A steel stirrup swings on the arm of a bicycle brake blade and pulls the brake wire with up to 1,000 N. This pin joins the two for life. Heights are from the arm's middle plane.
- The arm is 3.4 mm thick, with a 4.2 mm hole.
- The stirrup's sides are 1.2 mm thick, with inner faces at ±1.8 mm. The upper has a 4.2 mm hole, the lower a 3.2 mm one.
- Fixed cheeks pass at ±4.4 mm, and nothing may touch them.
- It is put in from above and closed on a simple bench press, with no gauge or feel needed.
- Afterwards the stirrup must still swing freely.
- It will get wet.

The danger is that closing the pin pinches the stirrup onto the arm. So I give it a shoulder: a 4 mm body through the upper side and the arm, stepping to a 3 mm tail that passes only the lower side. The press squeezes that side between shoulder and upset tail. The head stays 0.1 mm clear of the upper side, and the body turns in the arm.

That holds only if the body keeps its shape, and with a solid tail it doesn't. Flattening one to 4.6 mm takes about 16.6 mm² × 600 MPa = 10 kN, which is 790 MPa in the 4 mm body of the same soft steel. The body shortens by more than the 0.1 mm under the head and swells in its holes, and the stirrup binds. So the tail has a 2 mm bore, 1.7 mm deep from the end, and stands 2.9 mm long before closing. The press then rolls out a 0.5 mm wall with at most 3.93 mm² × 600 MPa = 2.36 kN, or 188 MPa in the body, and a fixed stop ends its stroke at the 0.7 mm height. The bore ends level with the stirrup's outer face, so the tail stays solid where it is sheared. The model shows the pin closed: the same 6.7 mm³ of wall now lies around a cone, 2 mm wide at its floor and 3.75 mm at the end.

The wire's pull is shared, so the tail sees 500/7.07 = 71 MPa in shear. Soft C10C steel bears that, and it upsets without cracking. The pin is cold-headed and zinc plated.

The head is 5.6 mm across and the closed tail 4.6 mm, each 0.7 mm high. They end at +3.8 and −3.7 mm, inside the cheeks.

The model, in CadQuery:

```python
"""Link rivet."""

import cadquery as cq

LINK_T = 1.2
LINK_GAP = 3.6
RIVET_D, RIVET_TAIL_D, RIVET_PLAY = 4, 3, 0.2
RIVET_HEAD_D, RIVET_SET_D, RIVET_HEAD_H, RIVET_EDGE = 5.6, 4.6, 0.7, 0.3
RIVET_BORE_D, RIVET_MOUTH_D = 2, 3.75  # the tail's bore, and its mouth once rolled out; before closing the tail is 2.9 long, bored 1.7 deep


def rivet_profile():
    """Half section (r, z) of the rivet's head and body, down to the shoulder at z = 0."""
    neck = LINK_GAP + LINK_T + RIVET_PLAY / 2
    top, head = neck + RIVET_HEAD_H, RIVET_HEAD_D / 2
    return [(0, top), (head - RIVET_EDGE, top), (head, top - RIVET_EDGE), (head, neck), (RIVET_D / 2, neck), (RIVET_D / 2, 0), (RIVET_TAIL_D / 2, 0)]


rivet = (
    cq.Workplane("XZ")
    .polyline([*rivet_profile(), (RIVET_TAIL_D / 2, -LINK_T), (0, -LINK_T)])
    .close()
    .revolve(360, (0, 0, 0), (0, 1, 0))
    .faces("<Z")
    .workplane()
    .circle(RIVET_SET_D / 2)
    .extrude(RIVET_HEAD_H)
    .faces("<Z")
    .edges()
    .fillet(RIVET_EDGE)
    .cut(cq.Solid.makeCone(RIVET_MOUTH_D / 2, RIVET_BORE_D / 2, RIVET_HEAD_H, cq.Vector(0, 0, -LINK_T - RIVET_HEAD_H)))
)

result = rivet
```
